- Joins a gripper to a robot's tool flange.
- Datum: the flange's face, its axis, and its pin at 0 degrees.
- Flange: ISO 9409-1-50-4-M6. The threads are at 45 degrees on a 50 mm circle, the centring bore is 31.5 mm and 6 deep, and the 6 mm pin stands 8 mm proud.
- Gripper: a round body, 75 mm across, whose flat end covers the flange's screws. It is held by four M4 screws from its far side, on a rectangle of 28 x 56 mm, the 56 across the pin's direction.
- Two 4 mm dowels place the body, at 90 and 180 degrees on a 62 mm circle.
- The gripper's electric plug, 8 mm across, passes through the middle.
- Load: 54 N m if the fingers are caught.
- Every millimetre of length costs wrist torque.
- 100 pieces a year.

The body hides the flange's screws, so they have to go in first and vanish. That makes the coupling a separate disc, bolted to the robot before the gripper is set on it.

It is turned from 6061-T6, 75 mm across and 10 thick, then drilled, reamed and anodised. The M6 heads sink into counterbores 6.3 mm deep and end 0.3 below the surface; that depth and the 3.7 mm under them make up the thickness.

A boss of 31.47 mm, 4 high, centres it in the flange's bore without touching the bottom. A 6.1 mm hole over the pin fixes its angle. A 12 mm hole passes the plug.

For the gripper there are four M4 threads through the full 10 mm. A moment of 54 N m across their short side gives 54 / (2 x 0.028) = 960 N each. The dowel holes are reamed to 3.98 mm, so the pins stay in the disc.

The part in CadQuery (millimetres):

```python
"""Gripper coupling."""

import cadquery as cq

TOOL_PCD = 50
TOOL_BORE = 31.5
GRIP_D = 75
COUPLING_T = 10
GRIP_SCREWS = (28, 56)
PIN_GRIP = 0.02
BODY_DOWEL = (4, 10)
BODY_DOWEL_PCD = 62
CLEARANCE = {3: 3.4, 4: 4.5, 5: 5.5, 6: 6.6, 8: 9, 10: 11}

BODY_PINS = [(0, BODY_DOWEL_PCD / 2), (-BODY_DOWEL_PCD / 2, 0)]

spigot = (
    cq.Workplane("XY")
    .circle(TOOL_BORE / 2 - 0.015)
    .extrude(-4)
    .faces("<Z")
    .chamfer(0.5)
)

plate = (
    cq.Workplane("XY")
    .circle(GRIP_D / 2)
    .extrude(COUPLING_T)
    .faces("<Z")
    .chamfer(0.5)
    .union(spigot)
    .faces(">Z")
    .workplane(origin=(0, 0, COUPLING_T))
    .hole(12)
    .polarArray(TOOL_PCD / 2, 45, 360, 4)
    .cboreHole(CLEARANCE[6], 10.5, 6.3)
    .pushPoints([(TOOL_PCD / 2, 0)])
    .hole(6.1)
    .rarray(*GRIP_SCREWS, 2, 2)
    .hole(4)
    .pushPoints(BODY_PINS)
    .hole(BODY_DOWEL[0] - PIN_GRIP)
)

result = plate
```
